The wrist of our arm hangs in a fork. A reducer locates it on one side; on the other it has a support bearing, and this part holds that bearing in the fork's cheek.

Datum is the cheek's seat face. The cheek has a 70 mm bore, a 92 mm recess 14 mm deep with a cover over it, and four M4 threads on 82 mm. The bearing is a 6805 (25 x 37 x 7), pressed on the wrist's stub, with its inner side 4 mm below the datum. The stub ends 4 mm above the datum, and a 24 mm cable bush on it turns with the wrist.

The bearing must not fix the wrist endways. It takes about 0.4 kN sideways, from 34 N m over an 88 mm span. Fitters will have to get the part out of a close bore with hand tools. 300 a year.

All its fits are round and share one axis, so it is turned from 6061 and then drilled.

A 69.96 mm spigot, 4 mm long, centres it in the cheek. A 90 mm flange, 6 mm thick, takes the four screws and with their heads stays 4 mm below the top of the recess.

The bearing's seat is 37.01 mm, a slip fit. At 7.5 mm deep it leaves the outer ring 0.5 mm to float, so only the reducer places the wrist endways. Pressure on the seat is 400/(37 x 7) = 1.5 MPa, well within what aluminium carries.

An inner lip with a 34 mm opening covers the ring's edge and leaves 5 mm round the turning cable bush. Two M4 threads on the screw circle are for getting it out: two of its own screws go in there and jack it off the cheek.

The part in FreeCAD (millimetres):

```python
"""Bearing cap."""

import math
import FreeCAD as App
import Part
from FreeCAD import Vector

LEAD = 0.5  # chamfer at seats and spigots
PLAY = 0.04  # comes off the diameter of a spigot
CLEARANCE = {3: 3.4, 4: 4.5, 5: 5.5, 6: 6.6, 8: 9, 10: 10.5, 12: 13.5}

WAVE_20_OUTER = 90
WAVE_20_BODY = 70
WAVE_20_CASE = (82, 8, 4)  # bolt circle, count, thread
BEARING = (25, 37, 7, 28.8)
BEARING_SEAT = 37.01
FORK_FLOOR = 46
BEARING_Y = 42


def circle_of(pitch_circle, count, first=None):
    """Evenly spaced; the first lies half a pitch from the u axis unless an angle is given."""
    return [polar(pitch_circle / 2, (180 / count if first is None else first) + 360 * k / count) for k in range(count)]


def polar(radius, angle):
    return radius * math.cos(math.radians(angle)), radius * math.sin(math.radians(angle))


def spin(profile):
    """Revolves the corners (radius, height) about the Z axis."""
    points = [Vector(r, 0, z) for r, z in profile]
    face = Part.Face(Part.makePolygon(points + points[:1]))
    return face.revolve(Vector(0, 0, 0), Vector(0, 0, 1), 360)


def drill(spots, d, depth):
    """Holes that go down from the top of the flange."""
    return [Part.makeCylinder(d / 2, depth, Vector(u, v, CAP_FLANGE), Vector(0, 0, -1)) for u, v in spots]


CAP_SCREWS = WAVE_20_CASE[0], 4, 4
CAP_BEARING = BEARING_Y - FORK_FLOOR
CAP_FLANGE = 6

seat = BEARING_SEAT / 2
spigot = WAVE_20_BODY / 2 - PLAY / 2
rim = WAVE_20_OUTER / 2
bore = BEARING[1] / 2 - 1.5
shoulder = CAP_BEARING + BEARING[2] + 0.5
BEARING_CAP_PROFILE = [
    (seat, CAP_BEARING + 0.3), (seat + 0.3, CAP_BEARING),
    (spigot - LEAD, CAP_BEARING), (spigot, CAP_BEARING + LEAD),
    (spigot, 0), (rim, 0),
    (rim, CAP_FLANGE - LEAD), (rim - LEAD, CAP_FLANGE),
    (bore + 1, CAP_FLANGE), (bore, CAP_FLANGE - 1),
    (bore, shoulder), (seat, shoulder),
]
BEARING_CAP_HOLES = drill(circle_of(CAP_SCREWS[0], CAP_SCREWS[1]), CLEARANCE[CAP_SCREWS[2]], CAP_FLANGE + 0.5)
JACK_HOLES = drill(circle_of(CAP_SCREWS[0], 2, first=90), 4, CAP_FLANGE + 1.5)  # two of its screws push the cap out here

cap = spin(BEARING_CAP_PROFILE)
for hole in BEARING_CAP_HOLES + JACK_HOLES:
    cap = cap.cut(hole)

result = cap
Part.show(result)
```
